- Side of a round basket for a steam steriliser. Nine bottles, 101 mm across, stand in it, eight round a ninth.
- Heights are from the underside of the basket's floor, a disc 392 mm across whose top is at 1.2 mm.
- Rim: a hoop of 6 mm wire, 369.2 mm in mean diameter, underside at 240 mm. It goes on last.
- Handle: 6 mm wire that turns in two opposite places in the wall, centred at 236.75 mm. Its ends already have 9 mm heads when it is fitted.
- Two 6 mm pegs join the inside at 230.75 mm, a quarter turn from the handle's ends.
- Load: 12 kg when lifted, and a second basket of up to 12 kg standing on the rim.
- Steam must get in from the side; ware 8 mm thick or more must stay inside.
- Steam at 134 °C, water. Lifted by hand, so weight counts.
- 1,200 a year.

Eight bottles round a ninth need 3.61 × 101 = 365 mm. The wall is 370 mm outside and 0.8 mm thick, so it leaves 368.4 mm. 304 stands the wet steam, and at 0.8 mm the wall weighs about 1.4 kg.

It is slotted flat, rolled and seam-welded. The slots are 6 mm wide, which keeps small ware in, and 40 mm tall, so few of them open much area: 64 columns of four make about a fifth of the wall. Upright strips 12 mm wide remain between the columns and carry the upper basket straight down. The seam runs in one of these strips.

The slots end 34 mm below the top. That plain band holds the pegs and two notches, 6.5 mm wide and deep, for the handle. The notches are open at the top, because a 9 mm head can't pass through a 6.5 mm hole. The handle is dropped in from above, and the rim then closes the notches over it.

CAD program (CadQuery, mm):

```python
"""Basket wall."""

import cadquery as cq

BASKET_R = 185
BASKET_H = 240
BASKET_T = 0.8
FLOOR_T = 1.2
BASKET_COLUMNS, BASKET_ROWS, BASKET_SLOT = 64, range(45, 200, 47), (6, 40)
BAIL_SLOT = 6.5
BAIL_Z = BASKET_H - BAIL_SLOT / 2

wall = (
    cq.Workplane("XY", origin=(0, 0, FLOOR_T))
    .circle(BASKET_R)
    .circle(BASKET_R - BASKET_T)
    .extrude(BASKET_H - FLOOR_T)
)

for z in BASKET_ROWS:
    slots = (
        cq.Workplane("XY", origin=(0, 0, z))
        .polarArray(BASKET_R, 0.5 * 360 / BASKET_COLUMNS, 360, BASKET_COLUMNS)
        .box(6, BASKET_SLOT[0], BASKET_SLOT[1], combine=False)
    )
    wall = wall.cut(slots)

bail_slots = cq.Workplane("XY", origin=(0, 0, BAIL_Z)).box(3 * BASKET_R, BAIL_SLOT, BAIL_SLOT)
wall = wall.cut(bail_slots)  # the rim closes these over the bail's ends

result = wall
```
